A gas spring helps lift the hood of a floor scrubber on each side, and this part holds the spring's lower eye above the frame rail. The eye's centre is 144 mm above the rail's top, 18 mm ahead of the rail's rear end, and its middle plane lies 10 mm inboard of the rail's inner face; it turns on a 10 x 20 shoulder screw with a 13 mm long M8 thread, put in from the machine's middle. The spring pushes with 300 N, back and down at 37 degrees to the level with the hood shut and almost straight down with it open. The rail is steel, 25 mm wide, and 600 of these parts are needed a year.

This is a flat 8 mm plate of S235, laser-cut and welded upright on the rail, flush with its inner face. That puts the shoulder screw's seat exactly where the eye needs it. The 8 mm thickness gives the M8 thread its full diameter in length, so no nut or boss is needed.

With the hood shut the spring pushes the post backwards, so the foot runs 70 mm forward of the eye and only 16 mm behind it, 2 mm short of the rail's end. The front of the weld then pulls on a long lever. From there the front edge slopes up to a head 30 mm wide.

The spring sits 14 mm off the plate's middle, which bends it sideways: 300 N × 14 mm over a section of 30 x 8 gives 13 MPa. One flat shape serves both sides.

The model, in FreeCAD:

```python
"""Strut post. y runs forward from the eye's centre, z up from the rail's top, x through the plate's thickness.
STRUT_LOW is the eye's place on the whole machine: forward from its tail, and up from the floor."""

import FreeCAD as App
import Part
from FreeCAD import Vector

STRUT_LOW = (208, 420)
PLATE_Z, PLATE_T = 218, 8  # underside of the frame plate
PLATE_TOP = PLATE_Z + PLATE_T
RAIL_H = 50
RAIL_TOP = PLATE_TOP + RAIL_H
CHEEK_T = 8
X = Vector(1, 0, 0)

height = STRUT_LOW[1] - RAIL_TOP
top = height + 15
points = [(-16, 0), (70, 0), (14, top), (-16, top)]
profile = Part.makePolygon([Vector(0, y, z) for y, z in points + points[:1]])
part = Part.Face(profile).extrude(X * CHEEK_T)

# the two top corners, through the plate's thickness
corners = [
    e for e in part.Edges
    if abs(e.CenterOfMass.x - CHEEK_T / 2) < 1e-4 and abs(e.CenterOfMass.z - top) < 1e-4
]
part = part.makeFillet(12, corners)
part = part.cut(Part.makeCylinder(8 / 2, CHEEK_T, Vector(0, 0, height), X))

result = part
Part.show(result)
```
